Behind an aircraft's pusher propeller, a turning fairing closes the flow and covers the hub. Heights are from the front face of the plate it sits on.

- Plate: 60 mm across up to 2 mm, then a spigot 56.6 mm across up to 4 mm.
- Propeller: hub 28 mm across, from 24 to 36 mm. Its two opposite blades are about 21 mm wide where they leave a 60 mm circle.
- The nut is 13 mm across flats and ends at 47 mm.
- The shaft ends at 54 mm and has an M3 thread, 10 mm deep.
- Speed: up to 7,500 rpm. It must run true.
- It comes off with one tool, so that the propeller can be changed.
- Outdoors; 60 a year.

The fairing must be light and centred. I print it in PA12 with a 1.6 mm wall at the rim. At 7,500 rpm the rim moves at 23.6 m/s, and a plain ring of that speed sees only about 0.6 MPa. But the blades' slots cut this ring, so each half hangs from the dome above them and bends outward. About 47 N pulls on each half, 19 mm from the slots' top, where its section modulus is about 130 mm³: 47 x 19 / 130 = 7 MPa. Even doubled at the slots' corners, that is a third of the 45 MPa or so at which PA12 breaks, so the wall holds.

It starts flush with the 60 mm plate. Its inside fits the spigot with 0.1 mm all round, which centres it. From there it curves to a blunt tip at 76 mm.

A column inside reaches down to the shaft's end at 54 mm. One M3 x 12 screw goes in through the tip, bears on 4 mm of plastic and leaves 8 mm in the thread.

Two slots, 25 mm wide, are open at the rim and run up to 37 mm. The fairing therefore slides on over the blades and comes off without touching the propeller.

CAD program (CadQuery, mm):

```python
"""Spinner."""

import cadquery as cq

CLEAR = {2: 2.4, 2.2: 2.5, 2.5: 2.9, 3: 3.4, 4: 4.5, 6: 6.6}  # clearance holes
SPINNER = (60, 74)
MOTOR_WALL_Y = 1976
BACKPLATE = (2042, 24)
PUSHER_HUB = (28, 12)
SHAFT_END = sum(BACKPLATE) + 30 - MOTOR_WALL_Y
SPINNER_SEAT = SHAFT_END + MOTOR_WALL_Y - BACKPLATE[0]

radius, long = SPINNER[0] / 2, SPINNER[1]
spinner = (
    cq.Workplane("XZ")
    .moveTo(radius, 2)
    .spline(
        [(0.78 * radius, 0.56 * long), (4, long + 2)],
        tangents=[(0, 1), (-1, 0.4)],
        includeCurrent=True,
    )
    .lineTo(3, long + 2)
    .lineTo(3, SPINNER_SEAT + 4)
    .lineTo(CLEAR[3] / 2, SPINNER_SEAT + 4)
    .lineTo(CLEAR[3] / 2, SPINNER_SEAT)
    .lineTo(6, SPINNER_SEAT)
    .lineTo(6, long - 1.4)
    .moveTo(radius - 1.6, 2)
    .spline(
        [(0.78 * radius - 1.5, 0.55 * long), (6, long - 1.4)],
        tangents=[(0, 1), (-1, 0.6)],
        includeCurrent=True,
    )
    .moveTo(radius - 1.6, 2)
    .lineTo(radius, 2)
    .wire()
    .revolve(360, (0, 0, 0), (0, 1, 0))
)

# the blades pass here
blades = (
    cq.Workplane("XY")
    .box(2 * (radius + 1), 25, 2 * (BACKPLATE[1] + PUSHER_HUB[1] + 1))
    .edges("|X")
    .fillet(4)
)

result = spinner.cut(blades)
```
